Please enclose the motor side of a robot's shoulder. Coordinates start at the turning axis and the pedestal's top.

The cover stands on a foot whose top is at z = 64, outside x = ±72 and y = 89. In front it meets a drive plate at y = -48, which is 144 mm wide and ends at z = 206. Six M4 screws come through that plate at x = ±65, z = 98, 136 and 194, and stand 8.5 mm out of it. On top lies a 2.5 mm lid, flush with the plate, with 4.5 mm holes at x = ±66, y = -12 and 83.

Inside, a 60 mm square motor lies along y at x = 0, z = 141 and ends at y = 79; its sockets reach 38 mm from its axis. The cover carries no drive load, only hands and knocks. It must come off backwards for service. Dry workshop, 100 a year.

The cover needs three walls and the same section from bottom to top, which suits an extruded profile. I use 6063-T6, sawn and faced to 139.5 mm, so the lid ends flush with the drive plate.

The section is a U with 2.5 mm walls, open to the drive plate. It slides off backwards, and leaves 7.5 mm behind the motor.

All threads lie in ribs that belong to the profile. At each front edge a rib 15.5 mm deep takes three M4 screws from the drive plate, with about 9.5 mm of thread. Four round ribs of 4.5 mm radius take the lid's screws in their ends. No nuts or brackets are needed.

There are no screws into the foot: the cover only rests on it, so six screws free it. The rear corners have 2 mm chamfers.

CAD program (build123d, mm):

```python
"""Shoulder cover."""

from functools import cache
from typing import NamedTuple
from build123d import *

EDGE = 2
GAP = 3
SKIN = 2.5
RIB_R, RIB_BLEND = 4.5, 1.5  # screw ribs of the extruded shells
SH_X = 72
SH_Y = 89
SH_TOP = 206
SH_SEAM = 64
J2_PLATE_T = 41
SH_SCREW_X, SH_SCREW_Z, SH_LID_X, SH_LID_Y = 65, (98, 136, 194), 66, (-12, 83)
WAYS = {"+x": (1, 0, 0), "-x": (-1, 0, 0), "+y": (0, 1, 0), "-y": (0, -1, 0), "+z": (0, 0, 1), "-z": (0, 0, -1)}


def facing(way, x=0, y=0, z=0):
    """A place on a face whose outward normal is way."""
    return Plane((x, y, z), x_dir=(0, 1, 0) if way[1] == "x" else (1, 0, 0), z_dir=WAYS[way]).location


CAP = "ISO4762"
BUTTON = "ISO7380"
PITCH = {3: 0.5, 4: 0.7, 5: 0.8, 6: 1}


class Screws(NamedTuple):
    """A pattern of screws. Each place lies on the outer face, z outward; the head bears sunk below it."""
    kind: str
    m: int
    length: float
    grip: float  # from the head to the tapped piece
    places: list
    sunk: float = 0
    through: float = 0  # thickness of the tapped piece, if the thread runs through it


SH_SCREWS = Screws(CAP, 4, 45, J2_PLATE_T - 4.5, [facing("-y", s * SH_SCREW_X, -SH_Y, z) for s in (-1, 1) for z in SH_SCREW_Z], 4.5)
SH_LID_SCREWS = Screws(BUTTON, 4, 10, SKIN, [facing("+z", s * SH_LID_X, y, SH_TOP) for s in (-1, 1) for y in SH_LID_Y])
BELOW = (Align.CENTER, Align.CENTER, Align.MAX)


def drill(places, d, depth, start=0):
    with Locations([p * Pos(0, 0, -start) for p in places]):
        Cylinder(d / 2, depth, align=BELOW, mode=Mode.SUBTRACT)


def tap(s):
    """The threads of a pattern of screws."""
    depth = s.through or s.length - s.grip + 1.5 * PITCH[s.m]
    drill(s.places, s.m, depth, s.sunk + s.grip)
    if not s.through:
        drill(s.places, s.m - PITCH[s.m], depth + 2 * PITCH[s.m], s.sunk + s.grip)


def box(x0, x1, y0, y1, z0, z1, mode=Mode.ADD):
    with Locations(((x0 + x1) / 2, (y0 + y1) / 2, (z0 + z1) / 2)):
        return Box(abs(x1 - x0), abs(y1 - y0), abs(z1 - z0), mode=mode)


def prism(sketch, axis, start, end, mode=Mode.SUBTRACT):
    """Extrudes a sketch whose coordinates are the two other axes, in their order."""
    low, high = sorted((start, end))
    plane = {"x": Plane.YZ.offset(low), "y": Plane.XZ.offset(-high), "z": Plane.XY.offset(low)}[axis]
    extrude(plane * sketch, amount=high - low, dir=plane.z_dir, mode=mode)


def room(u0, u1, v0, v1, r, bosses=()):
    """A pocket's outline with corners of radius r, also round its bosses (u, v, radius)."""
    with BuildSketch() as outline:
        with Locations(((u0 + u1) / 2, (v0 + v1) / 2)):
            Rectangle(u1 - u0 - 2 * r, v1 - v0 - 2 * r)
        for u, v, radius in bosses:
            with Locations((u, v)):
                Circle(radius + r, mode=Mode.SUBTRACT)
        offset(outline.faces().sort_by(SortBy.AREA)[-1], amount=r, kind=Kind.ARC, mode=Mode.REPLACE)
    return outline.sketch


@cache
def skin(x0, x1, y0, y1, z0, z1):
    """The outside of a link: a box with all twelve edges chamfered."""
    limits = {"x": (x0, x1), "y": (y0, y1), "z": (z0, z1)}
    with BuildPart() as body:
        for axis in "xyz":
            (u0, u1), (v0, v1) = (limits[other] for other in "xyz" if other != axis)
            with BuildSketch(mode=Mode.PRIVATE) as section:
                with Locations(((u0 + u1) / 2, (v0 + v1) / 2)):
                    Rectangle(u1 - u0, v1 - v0)
                chamfer(section.vertices(), EDGE)
            prism(section.sketch, axis, *limits[axis], mode=Mode.ADD if axis == "x" else Mode.INTERSECT)
    return body.part


def cut_from(outside, x=(-500, 500), y=(-500, 500), z=(-500, 500)):
    """Starts a piece as a slice of its link's skin."""
    add(skin(*outside))
    box(*x, *y, *z, mode=Mode.INTERSECT)


SH_SKIN = (-SH_X, SH_X, -SH_Y, SH_Y, GAP, SH_TOP)
J2_SEAM = J2_PLATE_T - SH_Y

ribs = [(s * SH_LID_X, y, RIB_R) for s in (-1, 1) for y in SH_LID_Y]
ribs += [(s * (SH_SCREW_X + 1), J2_SEAM + y, 5.5) for s in (-1, 1) for y in (0, 5, 10)]
with BuildPart() as cover:
    cut_from(SH_SKIN, y=(J2_SEAM, SH_Y), z=(SH_SEAM, SH_TOP - SKIN))
    prism(room(SKIN - SH_X, SH_X - SKIN, J2_SEAM - 20, SH_Y - SKIN, RIB_BLEND, ribs), "z", SH_SEAM, SH_TOP)
    tap(SH_SCREWS)
    tap(SH_LID_SCREWS)

result = cover.part
```
